Welding caps wear out daily and sit on a shank that lasts for months. This note is for the lower shank, and heights are from the top face of its holder.

The holder has a 1:10 tapered socket, 19 mm across at the mouth and 27 mm deep. The cap's open end is at 123 mm; it is 16 mm across, 20 mm long, and fits a 1:10 taper of about 12 mm. Fitters lever caps off with a thin fork, and twist the shank free with a 17 mm spanner.

Water enters from below through a 5 mm tube whose collar presses into an 8 mm bore. It cools the cap, returns round the tube and leaves sideways through an M6 elbow, 13.6 mm across, which seals on a 10 mm foot.

The cap takes 4 kN along the axis, 500 N sideways, and 3.5 kA. One per gun, 1,000 a year.

Heat and current leave through this piece, so it is copper, turned from bar: the hardened alloy CuCr1Zr, since soft copper would bend under the side load.

The foot follows the socket's taper for 25 mm and sits 0.3 mm high until the first weld drives it home. Above the holder the body narrows from 20 mm to the cap's 16 mm, since bending grows toward the root. There 500 N × 143 mm gives about 110 MPa, and slightly more beside the water port.

The shoulder ends at 121 mm, 2 mm below the cap, and the fork enters that gap. From there a 10 mm long taper, 12.2 to 11.2 mm, carries the cap.

An 8 mm bore runs right through. It grips the tube's collar at the foot and leaves a 1.5 mm ring round the tube for the returning water. That leaves by an M6 port 20 mm up, in a flat 14 mm high and 11.4 mm wide, on which the elbow's 10 mm foot seals. Below it, two flats take the 17 mm spanner.

The part in CadQuery (millimetres):

```python
"""Lower shank."""

import cadquery as cq

STOCK = 4  # with 2 more, how far a spotface is cut clear above its floor
LOWER_HOLDER = (1116, -165)
TIP_GAP = 8
CAP_LENGTH = 20
WATER_BORE = 8
FITTING = 6
HOLDER_HEAD = 36
SHANK_TAPER = (19, 25)
SHANK_FLATS = 17
SHANK_FLAT = 8
SHANK_PORT = 20

LOWER_SHANK_FOOT = LOWER_HOLDER[1] + HOLDER_HEAD / 2


def taper(height):
    """A shank's diameter at that height above the mouth of its socket."""
    return SHANK_TAPER[0] + height / 10


length = -TIP_GAP / 2 - CAP_LENGTH - LOWER_SHANK_FOOT

foot, tip = -SHANK_TAPER[1], length + 8

# Half section (radius, height), with its square outside corners chamfered
outside = [
    (taper(foot + 0.3) / 2, foot),
    (taper(10) / 2, 9.7),
    (16 / 2, length - 2),
    (12.22 / 2, length - 2),
    (11.22 / 2, tip),
]
foot_corner, shoulder_corner, tip_corner = [
    cq.selectors.NearestToPointSelector((*outside[i], 0)) for i in (0, 2, 4)
]
section = (
    cq.Sketch()
    .polygon([(0, foot), *outside, (0, tip), (0, foot)])
    .vertices(foot_corner + shoulder_corner + tip_corner)
    .chamfer(0.5)
    .reset()
)
body = cq.Workplane("XZ").placeSketch(section).revolve(360, (0, 0, 0), (0, 1, 0))

# Water bore
body = body.cut(
    cq.Workplane("XY", origin=(0, 0, foot)).circle(WATER_BORE / 2).extrude(tip - foot)
)

# Spanner flats
flats = (
    cq.Workplane("XY", origin=(0, 0, 7))
    .pushPoints([(SHANK_FLATS / 2 + 1, 0), (-SHANK_FLATS / 2 - 1, 0)])
    .box(2, 24, 8)
)
body = body.cut(flats)

# Water port: a spotface and a threaded hole into the bore
wall = SHANK_FLAT - WATER_BORE / 2
port = cq.Workplane("XZ", origin=(0, SHANK_FLAT, SHANK_PORT))
body = body.cut(port.circle(14 / 2).extrude(-(STOCK + 2)))
body = body.cut(port.circle(FITTING / 2).extrude(wall + 2.5))

result = body
```
